Hold a 74 g air pump down in its cradle, by its motor. The datum is the motor's axis. The can is 24.4 mm across and wears a foam sleeve 2 mm thick and 16 mm long, which should be squeezed by about 30% to keep vibration from the housing. On each side, 19 mm from the axis, stands a pillar with a hole for a 2.9 mm tapping screw; the pillars' tops lie 1 mm below the axis. A circuit board passes 16.9 mm above the axis. If the unit falls from its table, the pump may push upward with about 55 N. We build 20,000 units a year.

Foam squeezed by 30% is 1.4 mm thick, so the clamp's arch has an inner diameter of 24.4 + 2.8 = 27.2 mm. With a 2 mm wall its top is 15.6 mm above the axis, 1.3 mm under the board.

The arch stands on two flat feet 2.5 mm thick, with 3.4 mm holes 38 mm apart over the pillars. In a fall each foot takes half of the 55 N, about 4.4 mm from the middle of the arch's wall. On a 10 x 2 mm section that gives roughly 27.5 × 4.4 / 6.7 = 18 MPa, which ABS bears.

The clamp is 10 mm wide, less than the sleeve, so it never touches the can. It is moulded with the arch drawn along the motor's axis and parted round its middle, with 1° of draft each way. One slide forms both screw holes.

The part in CadQuery (millimetres):

```python
"""Pump clamp."""

import math

import cadquery as cq

MOTOR_D = 24.4
FOAM_SQUEEZE = 0.3
SLEEVE_T = 2
SEAT_D = MOTOR_D + 2 * SLEEVE_T * (1 - FOAM_SQUEEZE)
CLAMP_W = 10
CLAMP_T = 2
CLAMP_SPAN = 38
SCREW_HOLE = 3.4
TAPER = 1


def clamp_section(x):
    # the outline shrinks away from the middle plane by the taper
    inset = abs(x) * math.tan(math.radians(TAPER))
    half, bow = CLAMP_SPAN / 2 + 4 - inset, SEAT_D / 2 + inset
    crown = SEAT_D / 2 + CLAMP_T - inset
    low, top = -1 + inset, -1 + CLAMP_T + 0.5 - inset
    outer = math.sqrt(crown**2 - top**2)
    inner = math.sqrt(bow**2 - low**2)
    return (
        cq.Workplane("YZ", origin=(x, 0, 0))
        .moveTo(half, low)
        .lineTo(half, top)
        .lineTo(outer, top)
        .threePointArc((0, crown), (-outer, top))
        .lineTo(-half, top)
        .lineTo(-half, low)
        .lineTo(-inner, low)
        .threePointArc((0, bow), (inner, low))
        .close()
        .val()
    )


sections = [clamp_section(x) for x in (-CLAMP_W / 2, 0, CLAMP_W / 2)]
clamp = cq.Workplane(obj=cq.Solid.makeLoft(sections, True))

screws = (
    cq.Workplane("XY")
    .pushPoints([(0, -CLAMP_SPAN / 2), (0, CLAMP_SPAN / 2)])
    .circle(SCREW_HOLE / 2)
    .extrude(2 * CLAMP_T, both=True)
)

result = clamp.cut(screws)
```
